Lower shell of a slide-on drone battery of about 124 g. Datum: deck surface, pack front, centreline.

- Deck: 1.1 mm thick. Three slots hold the pack down, at 23.3 mm back, 11 mm either side, and at 78.3 mm on the centreline. They are 8.4 mm wide where the pack drops in and 6.2 mm after it slides 6 mm forward.
- Outline: 93.8 mm long, 41 mm wide in front, 35.6 at the tail. The lid meets you 24 mm up.
- Two stacked cells, 31 x 78 x 17 mm together, start 11.8 mm back on a 0.5 mm sheet.
- A 1 mm board, 35.2 mm wide in front and 30.8 at the tail, lies 21.4 mm up. Its USB-C socket, 8.94 x 3.26 mm, faces aft on top.
- A 13 mm wide connector, 1.6 to 7.8 mm back, faces forward; its contacts are centred 4.3 mm up.

A hard landing lifts the pack with 6 N. Lithium cells: the shell must not feed a fire. 20,000 a year.

Lithium cells decide the material: flame-retardant PC-ABS V0, injection moulded with 1 mm walls.

Three hooks drop through the slots and slide under the deck. Each stem is 6 mm wide, for 0.1 mm of play a side at home, with bevelled edges to find the slot. The toe is 4 mm wide, 1.5 mm thick and reaches 4 mm forward. If one hook took all 6 N at its tip, it would see 24 / 1.5 = 16 MPa.

Such hooks are undercuts. A window in the floor above each toe lets the mould's core reach down and form it without a slide; the sheet under the cells covers the windows. Only the connector's opening in front needs a slide.

Ribs along the walls guide the cells with 0.15 mm of play a side. Steps in them carry the board, so its leads can be soldered from above. A low cross rib behind the connector takes the push of plugging in. The USB opening is cut by the upper edge, so it draws freely.

The part in CadQuery (millimetres):

```python
"""Battery tub. The deck's surface lies at z = 30, the pack's front at y = 20.7 with the tail toward +y, and the centreline at x = 0."""

import cadquery as cq
from math import atan2, cos, radians, tan

WALL = 1.0
BODY_WALL = 1.1
DRAFT = 1.0
WAIST_Y = 20.5
TAIL_Y = 114.5
DECK_Z = 30
PACK_PLAN = [(20.5, WAIST_Y + 0.2, 0.6), (20.1, 62, 1200), (17.8, TAIL_Y, 5)]
BOARD_T = 1.0
CONTACT_Z = 34.3
PACK_Z = DECK_Z + 0.1
PACK_SEAM_Z = 54
HOOKS, HOOK_HALF, HOOK_STEM, HOOK_TOE, TOE_HALF = [(11, 44), (-11, 44), (0, 99)], 3, 1.5, 4, 2
CELL, CELL_Y = (31, 78, 8.5), 32.5
PACK_BOARD_Z, PACK_BOARD_Y, PACK_BOARD_HALF, PACK_RIBS = 51.4, (23.5, 113.2), (17.6, 15.4), (42, 60, 76)
USB_SHELL = (8.94, 3.26)


def slope(angle):
    return tan(radians(angle))


def both(half):
    """The whole outline from its +x half."""
    return half + [(-x, y, r) for x, y, r in reversed(half) if x]


def oblong(x0, x1, y0, y1, r=0):
    return [(x0, y0, r), (x1, y0, r), (x1, y1, r), (x0, y1, r)]


def outline(corners, z=0, inset=0, on="XY"):
    """A closed wire through corners (x, y, radius), counter-clockwise, moved inward by inset."""
    spots, rounds = [cq.Vector(x, y, z) for x, y, _ in corners], []
    for k, (_, _, r) in enumerate(corners):
        come = (spots[k] - spots[k - 1]).normalized()
        go = (spots[(k + 1) % len(spots)] - spots[k]).normalized()
        turn = atan2(come.cross(go).z, come.dot(go))
        corner = spots[k] + cq.Vector(-come.y - go.y, come.x + go.x, 0).normalized() * (inset / cos(turn / 2))
        if r:
            r = max(r - inset * (1 if turn > 0 else -1), 0.2)
        reach = r * abs(tan(turn / 2))
        start, end = corner - come * reach, corner + go * reach
        rounds.append((start, end, cq.Edge.makeTangentArc(start, come, end) if r else None))
    edges = []
    for k, (_, end, curve) in enumerate(rounds):
        if curve:
            edges.append(curve)
        edges.append(cq.Edge.makeLine(end, rounds[(k + 1) % len(rounds)][0]))
    return cq.Wire.assembleEdges(edges).moved(cq.Location(cq.Plane.named(on)))


def drafted(corners, z0, z1, draft=DRAFT, inset=0, on="XY", true_at=None):
    """An upright block from z0 to z1 that narrows toward z1; it has the outline's size at z0, or at true_at."""
    way, true_at = 1 if z1 > z0 else -1, z0 if true_at is None else true_at
    return cq.Solid.makeLoft([outline(corners, z, inset + way * (z - true_at) * slope(draft), on) for z in (z0, z1)], True)


PACK_BOARD_PLAN = both([(PACK_BOARD_HALF[0], PACK_BOARD_Y[0], 1.5), (PACK_BOARD_HALF[0], 62, 0), (PACK_BOARD_HALF[1], PACK_BOARD_Y[1], 3.5)])


def tub_body(wall=0):
    low, lean = PACK_Z + wall, (PACK_SEAM_Z - PACK_Z) * slope(DRAFT)
    rings = [(low, lean + 0.5 + wall * 0.8), (low + 0.5, lean + wall), (PACK_SEAM_Z + wall, wall - wall * slope(DRAFT))]
    return cq.Solid.makeLoft([outline(both(PACK_PLAN), z, inset) for z, inset in rings], True)


def usb_opening(play=0.1):
    width, height = USB_SHELL
    z = PACK_BOARD_Z + BOARD_T
    return (
        cq.Workplane("XZ", origin=(0, TAIL_Y + 1, z + height / 2))
        .rect(width + 2 * play, height + 2 * play)
        .extrude(9)
        .edges("|Y")
        .fillet(1.3 + play)
    )


def socket_window(reach=1):
    return drafted(oblong(-5.3, 5.3, CONTACT_Z - 2.2, CONTACT_Z + 2.2, 0.5), -WAIST_Y + reach, -WAIST_Y - 1.75, on="XZ", true_at=-WAIST_Y - 1)


def hook_windows():
    return [
        drafted(oblong(x - TOE_HALF - 0.2, x + TOE_HALF + 0.2, y - HOOK_TOE - 0.3, y), PACK_Z + 2, DECK_Z - BODY_WALL - 0.1, true_at=DECK_Z - BODY_WALL)
        for x, y in HOOKS
    ]


def pack_ribs(z0, z1, inner):
    """Ribs from the tub's walls, on to which the lid clamps the battery board; those at the sides reach in to inner."""
    plans = [
        *[oblong(inner, 24, y, y + 1.35) for y in PACK_RIBS],
        oblong(7, 8.35, CELL_Y + CELL[1] + 0.4, TAIL_Y + 3),
        oblong(10.3, 11.65, WAIST_Y - 3, PACK_BOARD_Y[0] + 1.5),
    ]
    ribs = cq.Compound.makeCompound([drafted(plan, z0, z1, 0.55) for plan in plans])
    return cq.Workplane(obj=ribs).mirror("YZ", union=True)


toe_top = DECK_Z - BODY_WALL - 0.1
keel = toe_top - HOOK_STEM

tub = cq.Workplane(obj=tub_body()).cut(tub_body(WALL))

# Three hooks that slide under the deck, bevelled to find their slots
for x, y in HOOKS:
    toe = [
        (y - HOOK_TOE + 0.5, keel),
        (y + 0.5, keel),
        (y + 0.5, toe_top),
        (y - HOOK_TOE + 0.8, toe_top),
        (y - HOOK_TOE, toe_top - 0.3),
        (y - HOOK_TOE, keel + 0.5),
    ]
    stem = [(x + u, z) for u, z, _ in both([(TOE_HALF, keel, 0), (HOOK_HALF - 0.02, keel + 1, 0), (HOOK_HALF, PACK_Z + 0.5, 0)])]
    tub = tub.union(cq.Workplane("YZ", origin=(x - TOE_HALF, 0, 0)).polyline(toe).close().extrude(2 * TOE_HALF))
    tub = tub.union(cq.Workplane("XZ", origin=(0, y + 0.02, 0)).polyline(stem).close().extrude(-(HOOK_STEM - 0.02)))
for window in hook_windows():
    tub = tub.cut(window)

# Ribs that guide the cells and carry the board in their steps while its leads are soldered from above; a low one stands behind the connector
ribs = (
    pack_ribs(PACK_Z + 0.6, PACK_BOARD_Z + BOARD_T - 0.2, CELL[0] / 2 + 0.15)
    .intersect(cq.Workplane(obj=tub_body(WALL / 2)))
    .cut(drafted(PACK_BOARD_PLAN, PACK_BOARD_Z, PACK_SEAM_Z, -3, -0.12))
)
tub = tub.union(ribs)
tub = tub.union(drafted(oblong(-7, 7, WAIST_Y + 8.05, WAIST_Y + 9.25), PACK_Z + 0.5, PACK_Z + 4, 0.5))
tub = tub.cut(usb_opening()).cut(socket_window())

result = tub
```
